Two of our drone's four rotors turn clockwise seen from above, and each needs two of these blades: 400,000 a year. The blade hangs loose on a post and is flung out by spinning, so that it can fold for packing.

The post is 4.2 mm across and 2.8 mm tall between two flat plates, and stands 8 mm from the rotor axis. On the axis is a 5 mm pillar. The next rotor's axis is 195 mm away and its blades are as long as yours, so keep the tip inside 95 mm radius.

A rotor lifts 1.43 N in hover, at about 6,200 rpm; top speed is 9,500 rpm. Efficiency matters, since hover sets the flight time. Expect grass, sand and knocks, between 0 and 40 °C.

Length comes first, because a larger disc hovers on less power. The blade reaches 84 mm from its post, a 92 mm radius, which leaves 11 mm between neighbouring discs.

On that disc 1.43 N draws air down at about 4.7 m/s. The inflow angle is steep near the hub and about 4.5° at the tip, so pitch falls from 21° to 8°. The chord peaks at 21 mm, 27 mm out from the post.

Glass-filled nylon, injection moulded, is stiff and takes knocks. Thickness runs from 2 mm at the root to 0.9 mm at the tip. Between its round nose and tapered trailing edge it keeps at least 0.8 mm, so that the mould fills.

At 9,500 rpm the 2 g blade, centred 45 mm out, pulls 90 N, or about 11 MPa in the 8 mm² neck beside the eye. The eye has 0.2 mm of play on the post both ways, so the blade swings freely.

The model, in build123d:

```python
"""Propeller blade CW."""

import functools
import math
from build123d import *

BLADE_L = 84
BLADE_EYE = (8.4, 4.4, 2.6)  # outside, bore, thickness
BLADE = [  # from the pivot: leading edge, trailing edge, pitch angle, thickness, rise
    (2.9, 2.6, -2.6, 0, 2, 0), (7, 3.2, -3.6, 4, 2, 0), (12, 4.8, -6.4, 16, 1.9, 0.5), (18, 6.3, -10.3, 21, 1.7, 1),
    (27, 7.2, -13, 19, 1.5, 1), (40, 7, -12.5, 14.5, 1.4, 1), (54, 5.9, -10.6, 11.5, 1.3, 1), (68, 4.2, -8.2, 9.5, 1.2, 1),
    (78, 2.3, -6.4, 8.5, 1.1, 1), (82, 0.6, -5.4, 8, 1, 1), (BLADE_L, -1.4, -4.4, 8, 0.9, 1),
]
BLADE_TAIL, BLADE_NOSE, BLADE_CAMBER = (1, 0.3), 0.4, 0.04  # the taper to the trailing edge and what it leaves; length of the round nose
BLADE_WEB, CHORD_STEPS = 0.88, (0, 0.25, 0.5, 0.75, 0.92, 1)  # the least thickness between nose and taper, so that the mould fills


def slope(degrees):
    return math.tan(math.radians(degrees))


def camber_line(row, swell=0):
    """Points across a blade from its trailing to its leading edge: the mean line, or with swell 1 and -1 its back and its face."""
    x, lead, trail, pitch, thick, rise = row
    start, end = trail + min(BLADE_TAIL[0], (lead - trail) / 4), lead - BLADE_NOSE
    web = [(start + f * (end - start), BLADE_WEB + (thick - BLADE_WEB) * math.sin(math.pi * (0.06 + 0.88 * f) ** 1.4)) for f in CHORD_STEPS]
    camber = lambda y: bool(pitch) * 4 * BLADE_CAMBER * (y - trail) * (lead - y) / (lead - trail)
    return [Vector(x, y, rise + y * slope(pitch) + camber(y) + swell * body / 2) for y, body in [(trail, BLADE_TAIL[1]), *web, (lead, 0)]]


@functools.cache
def make_ccw_blade():
    outside, bore, thick = BLADE_EYE
    with BuildPart() as blade:
        sections = []
        for row in BLADE:
            back, face = camber_line(row, 1), camber_line(row, -1)
            skins = [Edge.make_spline(side[1:-1], parameters=CHORD_STEPS) for side in (back, face)]
            nose, tail = Edge.make_spline([*back[-2:], face[-2]], parameters=[0, 0.5, 1]), Wire.make_polygon([face[1], face[0], back[0], back[1]], close=False)
            sections.append(Wire([skins[0], nose, skins[1], *tail.edges()]))
        add(Solid.make_loft(sections))
        Cylinder(outside / 2, thick)
        Hole(bore / 2)
    return blade.part


with BuildPart() as blade:
    add(make_ccw_blade())
    mirror(about=Plane.XZ, mode=Mode.REPLACE)

result = blade.part
```
